Design the side wall of an open cell that holds liquid in a spectrophotometer. Two face each other across the chamber.

- Measure from the cell's vertical centre plane and its underside.
- A quartz glass floor block, 3.2 mm high and 10 mm long, meets the wall 2 mm from the centre plane.
- Two quartz glass windows, 45 mm high, cover the wall's front and rear. Their inner faces must end up 10 mm apart, within 0.05 mm, and their side edges are 6.25 mm from the centre plane.
- The chamber stays 4 mm wide up to at least 39 mm.
- A pipette tip, 1 mm across, must be guided in from 3.5 mm off centre.
- Joints with the windows: at least 1 mm wide, leakproof.
- Fingers pinch the outside with 5 N and must feel that it isn't a window.
- The cell slides down into a sprung pocket.
- Ethanol, short bleach rinses, 121 °C.
- Quantity: 40,000 a year.

This wall does three jobs: it sets the light path, guides the pipette and serves as the grip.

It is a quartz glass bar, matching its neighbours so that the joints can be fused without glue. It is cut from plate and ground to 6.25 − 2 = 4.25 mm thick and 45 mm high. Its 10 mm width is the light path, so those two faces are lapped after the wall is fused to the floor block.

Over the top 4 mm the inner face slopes back by 2.5 mm, to 4.5 mm from the centre plane. The tip's outer edge arrives at 4 mm, so it lands on the slope. The slope starts at 41 mm, above the straight chamber that is required.

The rim is 1.75 mm thick. A 0.3 mm bevel on the outer top edge leaves a 1.45 mm joint there. The same bevel at the foot leads into the pocket. The outside is matt for grip; the chamber face is polished before joining, while a tool can reach it.

The model, in FreeCAD:

```python
"""Side wall. Bar whose width sets the light path. The face at z = 0 is the matt grip."""

import FreeCAD as App
import Part
from FreeCAD import Vector

WIDTH = 12.5  # square; fits the standard cuvette holder
HEIGHT = 45
PATH = 10  # light path, window to window
SLOT = 4  # width of the chamber
MOUTH = 9  # width of the funnel at the rim
FUNNEL = 4  # depth of the funnel
BEVEL = 0.3  # on the cell's twelve outer edges: against chipping, and a lead-in to the holder
WALL = (WIDTH - SLOT) / 2
RIM = (WIDTH - MOUTH) / 2

section = [
    (BEVEL, 0),
    (HEIGHT - BEVEL, 0),
    (HEIGHT, BEVEL),
    (HEIGHT, RIM),
    (HEIGHT - FUNNEL, WALL),
    (0, WALL),
    (0, BEVEL),
    (BEVEL, 0),
]
profile = Part.makePolygon([Vector(-PATH / 2, y, z) for y, z in section])
wall = Part.Face(profile).extrude(Vector(PATH, 0, 0))

result = wall
Part.show(result)
```
